Needed 120 times a year: the upper skin of an unmanned aircraft's left outer wing. From the root's leading edge, the wing runs 1,206 mm out; its nose sweeps back by 91 mm and its chord falls from 331 to 198 mm. The upper surface stands about 29 mm over the chord line at the root and 17 mm at the end. The aileron takes the trailing edge from 237.5 mm outward, behind a spar whose aft face is at 238 mm. Ahead of that face, spars and strips support the skin at most 50 mm apart, except inboard of 230 mm, where behind 198 mm only ribs up to 115 mm apart do. Air loads reach 850 Pa in a 3 g gust, and the aircraft stands in strong sun.

Low mass comes first on such an area, so the question is how thin the skin can be. ASA sheet drawn to 0.95 mm weighs about 0.27 kg here. Over a 50 mm bay, 850 Pa bends it by about 0.1 mm, so the supports keep the wing's shape there. In the wider bays near the root it may give about 1 mm, which doesn't justify a thicker sheet everywhere.

Thermoforming suits the shallow, open curve, and ASA keeps its strength in sunlight. The edge lies on the chord line, where the lower skin meets it. A router cuts away everything behind 238 mm from 236 mm outward, flush with the rear spar's aft face, and leaves 1.5 mm beside the aileron. The inside corner has a 4.5 mm radius.

CAD program (CadQuery, mm):

```python
"""Outer top skin left.

The root's leading edge lies at x = 587, y = 0, z = 0. x runs aft and z up from the chord line.
The skin is drawn for the right wing and then mirrored, so that it runs out along -y.
"""

import cadquery as cq

RIM = 0.09  # from the trimmed rim of a formed half to the middle of its seam
NOSE_X = 587
JOINT_TAIL_X = 918
OUTER_SPAN, END_NOSE_X, END_TAIL_X = 1206, 678, 876
FOIL = ((0, 0), (0.008, 0.07), (0.2, 0.135), (0.6, 0.08))  # control points of one side of the section, up to its trailing edge
FOIL_INSET, FOIL_END_SLOPE = ((1, 0), (1.1, 1.45), (0, 0.8), (0, 1.35)), 0.2  # how its points move for each mm of wall
SKIN, TRAILING = 0.95, 0.6  # 1 mm sheet, as drawn over the tool, and as trimmed at the trailing edge
HINGE_X = 828
HINGE_GAP = 3
AILERON_FROM = 236
ROUTED = 4.5


def block(x0, x1, y0, y1, z0, z1):
    return cq.Workplane("XY", origin=(x0, y0, z0)).box(x1 - x0, y1 - y0, z1 - z0, centered=False)


def surface(nose, tail, wall=0, edge=TRAILING):
    """The control points of the upper curve of a wing section, one wall in from its outside."""
    chord = tail - nose
    end = (tail - max(wall - edge, 0) / FOIL_END_SLOPE, max(edge - wall, 0))
    return [
        (nose + u * chord + wall * aft, h * chord - wall * down)
        for (u, h), (aft, down) in zip(FOIL, FOIL_INSET)
    ] + [end]


def outer_plan(y):
    return (
        NOSE_X + (END_NOSE_X - NOSE_X) * y / OUTER_SPAN,
        JOINT_TAIL_X + (END_TAIL_X - JOINT_TAIL_X) * y / OUTER_SPAN,
    )


def section(y):
    """The outline of the formed skin at one station."""
    nose, tail = outer_plan(y)
    outer, inner = surface(nose, tail), surface(nose, tail, SKIN)
    return (
        cq.Workplane("XZ", origin=(0, y, 0))
        .bezier(outer)
        .lineTo(tail, 0)
        .lineTo(*inner[-1])
        .bezier(inner[::-1])
        .close()
        .val()
    )


def skin(first, last):
    """One formed skin between two stations of the panel."""
    formed = cq.Solid.makeLoft([section(first), section(last)], True)
    return cq.Workplane(obj=formed).cut(block(0, 2000, -2000, 2000, -RIM, RIM))


OUTER_SKIN_Y = (1.3, OUTER_SPAN - RIM)


def pocket(x0, x1, y0, y1):
    """An opening that the router cuts through a skin."""
    return block(x0, x1, y0, y1, -60, 60).edges("|Z").fillet(ROUTED)


AILERON_NOTCH = (HINGE_X - HINGE_GAP, 960, AILERON_FROM, OUTER_SPAN + 20)

piece = skin(*OUTER_SKIN_Y).cut(pocket(*AILERON_NOTCH))

result = piece.mirror("XZ")
```
